Coolant splashes the top of a servo motor, where the power receptacle sits over a 49 mm hole in a machined aluminium pad. About the centre of that hole, the receptacle has a 57.2 mm square flange, a round body 47.6 mm across that passes down through the hole, and four M4 screws at the corners of a 44.5 mm square. This seal lies between flange and pad, which run warm, and 400 are needed a year.

Both faces are flat and stiff, and four screws sit close round the hole, so a thin solid sheet seals where a soft sponge would only let the receptacle rock. I use nitrile rubber, which stands oil and coolant, 1 mm thick and squeezed to about 0.8 mm.

The narrowest band is at the middle of each side, where 4.1 mm of rubber lies between the hole in the pad and the flange's edge. I therefore keep the full 57.2 mm outline and trim nothing there. The inner hole is 47.6 mm, so the gasket centres itself on the receptacle's body. The 4.5 mm screw holes lie outside the sealing band round the hole, with 4.7 mm of rubber between.

A laser cuts it from sheet, with no die to keep.

CAD program (CadQuery, mm):

```python
"""Power gasket."""

import cadquery as cq

CLEARANCE = {3: 3.4, 4: 4.5, 5: 5.5, 6: 6.6, 8: 9}
GASKET_T = 1
POWER = dict(side=-25, thread=50.8, bore=45.5, high=22.2, flange=57.2, holes=44.5, screw=4, tapped=7.2, body=47.6, hole=49, pin=5.7, cup=8)

size = POWER

gasket = (
    cq.Workplane("XY")
    .box(size["flange"], size["flange"], GASKET_T, centered=(True, True, False))
    .edges("|Z")
    .fillet((size["flange"] - size["holes"]) / 2 - 1)
    .faces(">Z")
    .workplane(origin=(0, 0, GASKET_T))
    .hole(size["body"])
    .faces(">Z")
    .workplane(origin=(0, 0, GASKET_T))
    .rect(size["holes"], size["holes"], forConstruction=True)
    .vertices()
    .hole(CLEARANCE[size["screw"]])
)

result = gasket
```
